This gear takes a robot's waist motor to the hollow input sleeve of its reducer. Taking the sleeve's upper face as zero, the sleeve has a 90 mm pilot 3 mm high and six M6 threads on a 124 mm circle, a ball bearing of 80 × 100 × 10 mm waits from 24 to 34 mm above, and the pinion, module 2 with 24 teeth, stands 114 mm off the axis and spans −5 to 22 mm. The ratio must be 3.75, a fixed 60 mm cable tube passes through the middle, the cavity is 198 mm across, and the gear runs in grease at up to 740 rpm with a peak of 158 N m; the yearly need is 300.

A ratio of 3.75 on 24 teeth gives 90 teeth and a pitch circle of 180 mm, which fits the 114 mm centre distance. The tip circle of 184 mm clears the cavity by 7 mm.

The peak puts 158 / 0.09 = 1,750 N on the teeth. With a face 20 mm wide, the root sees about 1,750 / (20 × 2 × 0.44) = 99 MPa, which is light for 16MnCr5. I harden the teeth for wear, since the robot works two directions all day.

The blank is turned, drilled and hobbed soft, then case-hardened, and ground on pilot and journal. The 90 mm pilot centres it on the sleeve. An 80 mm journal rises to the bearing, which steadies the gear beside the pinion's push. The 66 mm bore stays 3 mm clear of the cable tube. The six screw heads are sunk 6.5 mm into the face.

CAD program (build123d, mm):

```python
"""Centre gear."""

import math
from functools import cache
from typing import NamedTuple
from build123d import *

def polar(radius, angle, centre=(0, 0)):
    return (centre[0] + radius * math.cos(math.radians(angle)), centre[1] + radius * math.sin(math.radians(angle)))


LEAD = 0.8  # lead-in of seats and spigots
CLEARANCE = {3: 3.4, 4: 4.5, 5: 5.5, 6: 6.6, 8: 9, 10: 11, 12: 13.5}
TIGHT = 0.01  # a bearing's journal, k5, or its seat, K7
MODULE = 2
GEAR_TEETH = 90
GEAR_Z = 270
GEAR_WIDE = 20
GEAR_BEARING = (80, 100, 10)
GEAR_BEARING_Z = 294
GEAR_CIRCLE = 124
GEAR_PILOT = 90
GEAR_BORE = 66
BACKLASH = 0.1
WAYS = {"+X": (1, 0, 0), "-X": (-1, 0, 0), "+Y": (0, 1, 0), "-Y": (0, -1, 0), "+Z": (0, 0, 1), "-Z": (0, 0, -1)}
CUT = Mode.SUBTRACT


def facing(way, at=(0, 0, 0), turn=0):
    """The place at a point whose Z looks that way; a slanted way is given as a vector."""
    normal = Vector(WAYS.get(way, way))
    across = Vector(0, 1, 0) if abs(normal.X) > 0.5 else Vector(1, 0, 0)
    return Plane(at, across - normal * across.dot(normal), normal).location * Rot(0, 0, turn)


def ring(way, at, circle, count, start=0):
    return [tuple((facing(way, at) * Pos(*polar(circle / 2, start + 360 * k / count))).position) for k in range(count)]


def outline(points, radius=0):
    """A polygon; a corner's third number is its own radius."""
    if sum(a[0] * b[1] - a[1] * b[0] for a, b in zip(points, [*points[1:], points[0]])) < 0:
        points = points[::-1]
    radii = [p[2] if len(p) > 2 else radius for p in points]
    with BuildSketch() as sketch:
        Polygon(*[p[:2] for p in points], align=None)
        for point, r in zip(points, radii):
            if r:
                fillet(sketch.vertices().sort_by_distance((*point[:2], 0))[0], r)
    return sketch.face()


def spun(profile):
    """A profile of (diameter, z) turned about Z."""
    with BuildPart() as part:
        with BuildSketch(Plane.XZ):
            add(outline([(p[0] / 2, *p[1:]) for p in profile]))
        revolve(axis=Axis.Z)
    return part.solid()


class Holes(NamedTuple):
    """Drilled holes, d to the depth; they may be tapped, reamed, counterbored (diameter, depth) or countersunk."""
    name: str
    way: str
    points: list
    d: float
    depth: float
    tap: int = 0
    thread: float = 0
    ream: bool = False
    bore: tuple = ()
    sink: float = 0
    flat: bool = False
    above: float = 0

    def solids(self):
        wall = [(0, -self.depth - (0 if self.flat else self.d / 2 * math.tan(math.radians(20)))), (self.d, -self.depth)]
        mouth = self.tap or self.d
        if self.tap:
            wall += [(self.d, -self.thread), (self.tap, -self.thread)]
        if self.bore:
            wall += [(mouth, -self.bore[1]), (self.bore[0], -self.bore[1])]
            mouth = self.bore[0]
        if self.sink:
            wall += [(mouth, (mouth - self.sink) / 2), (self.sink, 0)]
            mouth = self.sink
        tool = spun([*wall, (mouth, self.above + 0.01), (0, self.above + 0.01)])
        return [facing(self.way, point) * tool for point in self.points]


def through(name, way, points, size, depth, **more):
    return Holes(name, way, points, CLEARANCE[size], depth + 1, **more)


def machine(cuts):
    for cut in cuts:
        add(cut.solids(), mode=CUT)


class Turned(NamedTuple):
    """Outside and bore as (diameter, z) from the lower end up, and the holes that follow on the mill."""
    outside: list
    bore: list = []
    holes: list = []


def stepped(start, steps, bore=False):
    """Steps of (diameter, end) with a lead-in on every edge that stands out."""
    sign, points = -1 if bore else 1, []
    for k, (d, end) in enumerate(steps):
        lead = min(LEAD, (end - start) / 3)
        before, after = (k + way not in range(len(steps)) or sign * (d - steps[k + way][0]) > 2.5 * lead for way in (-1, 1))
        if d:
            ramp = 2 * LEAD * (k > 0 and abs(d - steps[k - 1][0]) < LEAD)
            points += [(d - sign * 2 * lead, start), (d, start + lead)] if before else [(d, start + ramp)]
            points += [(d, end - lead), (d - sign * 2 * lead, end)] if after else [(d, end)]
        else:
            points += [(0, start), (0, end)]
        start = end
    return points


def turn(piece):
    inside = piece.bore or [(0, piece.outside[0][1]), (0, piece.outside[-1][1])]
    add(spun([*piece.outside, *inside[::-1]]))
    machine(piece.holes)


CENTRE_GEAR = Turned(stepped(0, [(MODULE * (GEAR_TEETH + 2), GEAR_WIDE), (GEAR_BEARING[0] + 6, GEAR_BEARING_Z - GEAR_Z), (GEAR_BEARING[0] + TIGHT, GEAR_BEARING_Z - GEAR_Z + GEAR_BEARING[2])]),
                     stepped(0, [(GEAR_PILOT, 4), (GEAR_BORE, GEAR_BEARING_Z - GEAR_Z + GEAR_BEARING[2])], True),
                     [through("screws", "+Z", ring("+Z", (0, 0, GEAR_WIDE), GEAR_CIRCLE, 6), 6, GEAR_WIDE, bore=(11, 6.5))])


def tooth_gaps(teeth, wide):
    """The gaps of a 20 degree involute gear with a tooth on +X."""
    pitch = MODULE * teeth / 2
    base, root, tip = pitch * math.cos(math.radians(20)), pitch - 1.25 * MODULE, pitch + 1.1 * MODULE

    def involute(r):
        pressure = math.acos(min(base / r, 1))
        return math.degrees(math.tan(pressure) - pressure)

    start = max(base, root + 0.4 * MODULE)
    flank = [(r, 90 / teeth + math.degrees(BACKLASH / 2 / pitch) - involute(pitch) + involute(r)) for r in (start + (tip - start) * k / 5 for k in range(6))]
    with BuildPart() as part:
        with BuildSketch(Plane.XY.offset(-1)):
            with BuildLine():
                left, right = ([polar(r, way * a) for r, a in flank] for way in (1, -1))
                floor = 0.6 * left[0][1]
                Spline(left)
                Spline(right)
                Polyline(left[0], (root + 0.35, 0.94 * left[0][1]), (root, floor), (root, -floor), (root + 0.35, 0.94 * right[0][1]), right[0])
                Polyline(left[-1], (tip + 1, 0), right[-1])
            make_face()
        extrude(amount=wide + 1, dir=(0, 0, 1))
    return [Rot(0, 0, (k + 0.5) * 360 / teeth) * part.solid() for k in range(teeth)]


@cache
def make_centre_gear():
    with BuildPart() as part:
        turn(CENTRE_GEAR)
        add(tooth_gaps(GEAR_TEETH, GEAR_WIDE), mode=CUT)
    return part.part


result = make_centre_gear()
```
